- Job: wind one of the two opposed cords that a small gearmotor pulls in a robot hand. It must turn freely on its carrier while a technician sets the cords' tension, then lock.
- Carrier: a spindle with a cone of 8° per side, 5.03 mm across at height 3.6 and 4.27 at 6.3. Its flange, 8.6 across, ends at 3.6.
- Above: the inner ring of a 4 x 9 x 2.5 ball bearing, underside at 6.9. An M2.5 screw presses it down; its outer ring must stay free.
- Cord: 0.6 mm, leaves at height 5.2, 3.6 from the axis.
- Torque to hold: 0.6 N m at peak.
- A fixed post stands 5.2 from the axis.
- 520 a year.

Tension has to be set at any angle, so a key or cross pin is out. A cone locks anywhere and needs only the screw that is already there. I bore the drum to the spindle's 8° and leave 0.3 mm below it, so that the cone seats before the two flanges meet.

With 1 kN from the M2.5 screw, friction of 0.15 and a mean radius of 2.3 mm, the cone holds 0.15 × 1000 × 0.0023 / (sin 8° + 0.15 cos 8°) = 1.2 N m, twice the peak.

The force arrives through a raised collar, 5.5 mm across and 0.3 high, which touches only the bearing's inner ring. The body is 8.6 mm across and clears the post. Its groove is 0.8 mm wide with a floor radius of 3.3, which puts the cord's centre at 3.6 and leaves about 1 mm of metal over the bore.

It is turned from brass rod in one chucking and parted off. A hole through the top flange would be simpler for the knot, but a knot in this cord is some 1.5 mm thick, and only 0.3 mm lies between the flange and the bearing, so the knot would jam against the outer ring. It sits instead in a flat-bottomed pocket, 1.8 mm across and 1.4 deep, milled in from the rim at height 5.2 and deburred. That leaves 0.5 mm of metal over the bore, and the knot, 0.1 mm proud of the rim, clears the post by 0.8. The groove's width keeps it there: at peak the cord pulls with 0.6 / 0.0036 = 167 N, and two strands of the knot side by side, 1.2 mm of soft cord, could be squeezed into a groove of 1.1 mm. At 0.8 the knot is too thick to follow the cord. The cord winds less than a full turn, so it never rides over the knot.

The part in build123d (millimetres):

```python
"""Upper spool."""

from functools import cache
from math import radians, tan
from build123d import *

EDGE = 0.3  # the collar's height, and the gap under the drum
BOND = 0.05  # from the bearing's bore out to the cone's small end, on the radius
SPOOL_R = 4.3
SPOOL_PITCH_R = 3.6
SPOOL_GAP = 0.4
SPOOL_LOWER = 3.2
SPOOL_UPPER = 3
SPOOL_TAPER = 8
STEM_BEARING = (2, 4.5, 2.5)
GROOVE_W = 0.8  # too narrow for the knot to follow the tendon
TENDON_D = 0.6
TENDON_LEVELS = 2.3, 5.2  # heights of the other cord and of this one, as in the brief
KNOT_POCKET_D, KNOT_POCKET_DEPTH = 1.8, 1.4  # for a knot some 1.5 thick


def outline(points, plane=Plane.XY):
    """A closed sketch through (u, v) points. A third number chamfers that corner; a negative one rounds it."""
    with BuildSketch(plane) as sketch:
        with BuildLine():
            Polyline([p[:2] for p in points], close=True)
        make_face()
        for u, v, size in (p for p in points if len(p) > 2):
            corner = sketch.vertices().sort_by_distance((u, v, 0))[0]
            if size > 0:
                chamfer(corner, size)
            else:
                fillet(corner, -size)
    return sketch.sketch


def section(points):
    """The half section of a round piece, as (radius, z) points."""
    return outline(points, Plane.XZ)


def groove(rim_r, pitch_r, z, width=GROOVE_W):
    root = pitch_r - TENDON_D / 2
    return [(rim_r, z - width / 2), (root, z - width / 2), (root, z + width / 2), (rim_r, z + width / 2)]


SPOOL_SPLIT = SPOOL_GAP + SPOOL_LOWER
SPOOL_TOP = SPOOL_SPLIT + SPOOL_UPPER
STEM_BEARING_Z = SPOOL_TOP + EDGE
CONE_R = STEM_BEARING[0] + BOND


def on_the_cone(z):
    return CONE_R + (STEM_BEARING_Z - z) * tan(radians(SPOOL_TAPER)), z


def knot_pocket(z):
    """Cuts the tendon's knot a flat-bottomed pocket, from its floor out through the rim, in the piece that is being built."""
    with Locations(Pos(0, KNOT_POCKET_DEPTH - SPOOL_R, z) * Rot(90, 0, 0)):
        Cylinder(KNOT_POCKET_D / 2, 2 * KNOT_POCKET_DEPTH, align=(Align.CENTER, Align.CENTER, Align.MIN), mode=Mode.SUBTRACT)


UPPER_SPOOL_SECTION = [on_the_cone(SPOOL_SPLIT + EDGE), (SPOOL_R, SPOOL_SPLIT + EDGE), *groove(SPOOL_R, SPOOL_PITCH_R, TENDON_LEVELS[1]),
                       (SPOOL_R, SPOOL_TOP), (CONE_R + 0.7, SPOOL_TOP), (CONE_R + 0.7, STEM_BEARING_Z), on_the_cone(STEM_BEARING_Z)]


@cache
def make_upper_spool():
    """Winds the second tendon. It is turned until both pull 30 N; the top screw then locks it on the cone through the bearing's inner ring"""
    with BuildPart() as spool:
        revolve(section(UPPER_SPOOL_SECTION), Axis.Z)
        knot_pocket(TENDON_LEVELS[1])
    return spool.part


result = make_upper_spool()
```
